A robot hand's thumb swings about this shaft while its two tendons and a sensor tube run through the middle, within a 7.3 mm circle. Measured forward from the back of the rear bush, that bush has a 10.03 mm bore and ends at 3.8 mm. A worm wheel with a 10.96 mm bore fills 3.85 to 9.75 mm. The front bush has a 12.03 mm bore, from 9.8 to 14.1 mm, and ends in a 15.4 mm flange. The thumb's yoke, with a 10 mm hexagonal hole, lies from 15.6 to 20.1 mm. An M2 set screw in the yoke's rim, at 18.4 mm, bears on a flat of the hexagon and keeps the yoke on. The wheel turns the yoke with up to 1.48 N m, and both tendons together pull the yoke back toward the flange with up to 500 N. Wheel and bushes are in the housing first, and the shaft enters from the front. Greased, indoors, 150 a year.

Because the shaft enters from the front, its diameters grow that way: 10 mm for the rear bush, 11 mm for the wheel, 12 mm for the front bush. The wheel's seat is a press fit and ends at the 12 mm step, which sets the wheel's place. All three are turned in one chucking from 303 stainless, so they run true to each other.

An 8 mm bore clears the tendons by 0.35 mm. It leaves a 1 mm wall at the rear, where no torque passes.

A collar 14.4 mm across and 1 mm thick bears on the bush's flange. It spreads 500 N over about 49 mm², or 10 MPa. Ahead of it a hexagon, 9.97 mm across flats, is milled to slide into the yoke and carry the torque. Taken as a 10 mm tube, it sees 1.48 N m / 116 mm³ = 13 MPa.

The model, in FreeCAD:

```python
"""Thumb shaft, along Z with its front toward +Z. The back of the rear bush lies at z = 80.9."""

import math
import FreeCAD as App
import Part
from FreeCAD import Vector

RUN = 0.03
SIDE_PLAY = 0.05
LEAD_IN = 0.3
HOUSING_X = (79.7, 84.7, 90.7, 94.2)  # faces of the rear and the front wall
THUMB_WHEEL_X = 88
FRONT_BUSH, REAR_BUSH = (12, 14, 3.5, 15.4, 0.8), (10, 12, 3.8)  # bore, seat, length, flange; the flange takes the tendons' pull with 10 MPa
THUMB_BORE = 8
THUMB_SEAT_D = 11
THUMB_COLLAR = (14.4, 1)
THUMB_NECK_D = 12.6
YOKE_X = 96.5
YOKE_T = 4.5
YOKE_HEX = 10


def bore(d, length, mouths=(True, True)):
    """A hole along Z from 0 to length, with a lead-in at each open mouth."""
    r = d / 2
    start = [(r + LEAD_IN, 0), (r, LEAD_IN)] if mouths[0] else [(r, 0)]
    end = [(r, length - LEAD_IN), (r + LEAD_IN, length)] if mouths[1] else [(r, length)]
    return turned((0, 0), *start, *end, (0, length)).revolve(Vector(0, 0, 0), Vector(0, 0, 1), 360)


def turned(*corners):
    """The half section (radius, z) of a round piece, ready to revolve about Z."""
    points = [Vector(x, 0, z) for x, z in corners]
    return Part.Face(Part.makePolygon(points + points[:1]))


THUMB_HUB = (HOUSING_X[1] + SIDE_PLAY - THUMB_WHEEL_X, HOUSING_X[2] - SIDE_PLAY - THUMB_WHEEL_X)
REAR_SEAT_X = HOUSING_X[1] - REAR_BUSH[2]
THUMB_SHAFT_X = (REAR_SEAT_X + 0.2, THUMB_WHEEL_X + THUMB_HUB[0], THUMB_WHEEL_X + THUMB_HUB[1], HOUSING_X[3] + FRONT_BUSH[4], YOKE_X, YOKE_X + YOKE_T)  # rear journal, wheel's seat, front journal, collar, hexagon, end
HEX_CORNERS_D = YOKE_HEX / math.cos(math.radians(30))

start, seat, journal, collar, spigot, end = THUMB_SHAFT_X
rear, r, front, rim, neck, corner = (d / 2 for d in (REAR_BUSH[0], THUMB_SEAT_D, FRONT_BUSH[0], THUMB_COLLAR[0], THUMB_NECK_D, HEX_CORNERS_D))
shaft = turned((0, start), (rear - LEAD_IN, start), (rear, start + LEAD_IN), (rear, seat), (r - LEAD_IN, seat), (r, seat + LEAD_IN), (r, journal), (front, journal), (front, collar), (rim, collar),
               (rim, collar + THUMB_COLLAR[1]), (neck, collar + THUMB_COLLAR[1]), (neck, spigot), (corner, spigot), (corner, end - 1), (corner - 1, end), (0, end)).revolve(Vector(0, 0, 0), Vector(0, 0, 1), 360)

hex_r = (YOKE_HEX - RUN) / 2 / math.cos(math.radians(30))
hex_points = [Vector(hex_r * math.cos(math.radians(60 * k)), hex_r * math.sin(math.radians(60 * k)), spigot) for k in range(6)]
hexagon = Part.Face(Part.makePolygon(hex_points + hex_points[:1])).extrude(Vector(0, 0, YOKE_T))
shaft = shaft.cut(Part.makeCylinder(neck, YOKE_T, Vector(0, 0, spigot)).cut(hexagon))
shaft = shaft.cut(bore(THUMB_BORE, end - start, (False, True)).translated(Vector(0, 0, start)))

result = shaft.removeSplitter()
Part.show(result)
```
